In an air gripper, each sliding finger runs on two rows of loose 2.5 mm balls. This plate closes both rows at one end of the finger. Datum: the point midway between the two rows, on the finger's end face; x forward, y across.
- Ball rows: centres at y = ±5.5, x = 0.
- Finger end face: x = −2.2 to 4.2, y = ±5, with 1 mm blind holes, 3 mm deep, at (−0.5, ±2.25) and (2.5, 0).
- Guide around it: channel walls at y = ±6. The ball tracks in them are 2.3 mm wide at the mouth and reach y = ±6.78. The plate slides past without touching.
- Room beyond the end face: 1 mm.
- Load: only the push of the balls as they reach the end of their track.
- Humid storage; 40,000 a year.

At 40,000 a year and with hardly any load, this is a job for a progressive die: pierced, coined and blanked from stainless 304, which needs no coating against damp. The sheet is 0.8 mm thick, inside the 1 mm of room.

Most of the outline stays 0.1 mm inside the finger's end face, so the plate never rubs on the channel. Only at the ball rows does it reach further. There an ear on each side runs out to y = 6.4, past the ball's centre and 0.4 mm short of the track's root. The ear narrows toward its tip to follow the track's hollow. All corners have a 0.5 mm radius.

Three 1.2 mm holes match those in the finger. They are countersunk to 1.6 mm, so that grooved drive pins with small conical heads sit below the surface and add nothing to the thickness.

CAD program (build123d, mm):

```python
"""Stopper plate. Here x runs rearward, against the brief's x, and the ball rows are at x = -7.3; z = 0 lies on the finger's end face."""

from build123d import *

TRACK_X = -7.3
BASE_BACK_X = -5.1
BASE_FRONT_X = -11.5
PLATE_T, PLATE_W, PLATE_INSET, PLATE_R = 0.8, 9.8, 0.1, 0.5
EAR_Y, EAR_TIP, EAR_ROOT = 6.4, 0.8, 3.8
PIN_SPOTS = [(-6.8, -2.25), (-6.8, 2.25), (-9.8, 0)]
PLATE_SINK_D = 1.6
PLATE_HOLE_D = 1.2


def plate_corners():
    """The stopper plate's outline: an ear on each side closes the ball track."""
    half = [(BASE_BACK_X - PLATE_INSET, PLATE_W / 2), (TRACK_X + EAR_TIP / 2, EAR_Y), (TRACK_X - EAR_TIP / 2, EAR_Y),
            (TRACK_X - EAR_ROOT / 2, PLATE_W / 2), (BASE_FRONT_X + PLATE_INSET, PLATE_W / 2)]
    return half + [(x, -y) for x, y in reversed(half)]


with BuildPart() as plate:
    with BuildSketch() as outline:
        Polygon(*plate_corners(), align=None)
        fillet(outline.vertices(), PLATE_R)
    extrude(amount=PLATE_T)
    with Locations(*[(x, y, PLATE_T) for x, y in PIN_SPOTS]):
        CounterSinkHole(PLATE_HOLE_D / 2, PLATE_SINK_D / 2, counter_sink_angle=90)

result = plate.part
```
